The vehicle's battery is four separate modules in a row on a tray. I need the lower half of a module's case: 160 a year, dry inside the hull.

It holds a cell pack 126 mm long, 120 mm wide and 2.2 kg in mass, bedded in silicone. The pack's upper part and a circuit board stand out above and get a cover with matching flanges.

The tray is a channel, 124.4 mm wide inside, with its floor 48.6 mm below the top of its side flanges. Those flanges reach 77.5 mm from the centre line. From the module's centre, forward and port positive, the tray has M3 nuts at (50, 72.5) and (-50, -72.5), and 6.8 mm clearance holes at (-50, 72.5) and (50, -72.5).

Modules follow each other every 131 mm. The cover must come off a module on the bench, so its screws can't depend on the tray. Allow for three times the weight when the vehicle is put down hard.

This is a light tub that hangs in the tray by its flanges. Sheet of 5052, 1.21 mm thick, is laser-cut and bent, with no tooling and no welding.

Outside it measures 129.4 x 123.4 mm. That leaves about 0.5 mm round the pack for silicone, 0.5 mm to each tray wall and 1.6 mm to the next module.

The tub is 48 mm deep, so its floor stays 0.6 mm above the tray's and the flanges carry the load. They reach 77.5 mm from the centre line, as the tray's do. Even at three times the pack's weight they bear only about 65 N.

The corners are left open: the side walls are 124 mm long and the end walls 116 mm wide, so no two bends meet.

Two diagonal 3.6 mm holes pass the screws into the tray's nuts. The other two corners are drilled 4.2 mm for M3 clinch nuts, which hang in the tray's clearance holes. They hold the cover whether or not the module is in the vehicle.

The model, in OpenSCAD:

```openscad
// Battery base.

$fn = 96;

THIN_SHEET = 1.21;
TRAY_FLANGE = 77.5;
FLANGE_HOLE_Y = 72.5;
CASE_L = 129.4;
CASE_W = 123.4;
CASE_SIDE = 124;
CASE_END = 116;
BASE_DEPTH = 48;
CASE_HOLE_X = 50;

function unit(v) = v / norm(v);
function left(v) = [-v.y, v.x];
function turned(v, a) = [v.x * cos(a) - v.y * sin(a), v.x * sin(a) + v.y * cos(a)];

// The arc round corner b, moved to the left of the line by o.
function bend(a, b, c, r, o) =
    let (
        u = unit(b - a),
        v = unit(c - b),
        s = sign(u.x * v.y - u.y * v.x),
        angle = acos(u * v),
        centre = b - r * tan(angle / 2) * u + s * r * left(u),
        steps = ceil($fn / 4)
    )
    [for (k = [0 : steps]) centre - s * (r - s * o) * turned(left(u), s * angle * k / steps)];

// One face of the sheet, at a distance o to the left of its middle line.
function sheet_face(points, r, o) =
    let (n = len(points) - 1)
    concat(
        [points[0] + o * left(unit(points[1] - points[0]))],
        [for (i = [1 : n - 1]) each bend(points[i - 1], points[i], points[i + 1], r, o)],
        [points[n] + o * left(unit(points[n] - points[n - 1]))]
    );

function reversed(list) = [for (i = [len(list) - 1 : -1 : 0]) list[i]];

// The section of a sheet along a middle line, bent to an inside radius of one thickness.
module bent(points, t) {
    polygon(concat(
        sheet_face(points, 1.5 * t, -t / 2),
        reversed(sheet_face(points, 1.5 * t, t / 2))
    ));
}

module post(d, z0, z1, places = [[0, 0]]) {
    for (p = places)
        translate([p.x, p.y, z0])
            cylinder(d = d, h = z1 - z0);
}

TRAY_SCREWS = [for (s = [-1, 1]) [s * CASE_HOLE_X, s * FLANGE_HOLE_Y]];
COVER_SCREWS = [for (p = TRAY_SCREWS) [-p.x, p.y]];

// A tub with two flanges, whose floor lies on z = 0 and whose flanges' undersides lie at depth.
module case_half(depth) {
    t = THIN_SHEET;
    y = (CASE_W - t) / 2;
    x = (CASE_L - t) / 2;

    rotate([90, 0, 90])
        linear_extrude(height = CASE_SIDE, center = true)
            bent([
                [-TRAY_FLANGE, depth + t / 2],
                [-y, depth + t / 2],
                [-y, t / 2],
                [y, t / 2],
                [y, depth + t / 2],
                [TRAY_FLANGE, depth + t / 2]
            ], t);

    rotate([90, 0, 0])
        linear_extrude(height = CASE_END, center = true)
            bent([
                [-x, depth + t - 0.3],
                [-x, t / 2],
                [x, t / 2],
                [x, depth + t - 0.3]
            ], t);
}

difference() {
    case_half(BASE_DEPTH);
    post(3.6, BASE_DEPTH - 1, BASE_DEPTH + 2, TRAY_SCREWS);
    // For M3 clinch nuts and standoffs.
    post(4.2, BASE_DEPTH - 1, BASE_DEPTH + 2, COVER_SCREWS);
}
```
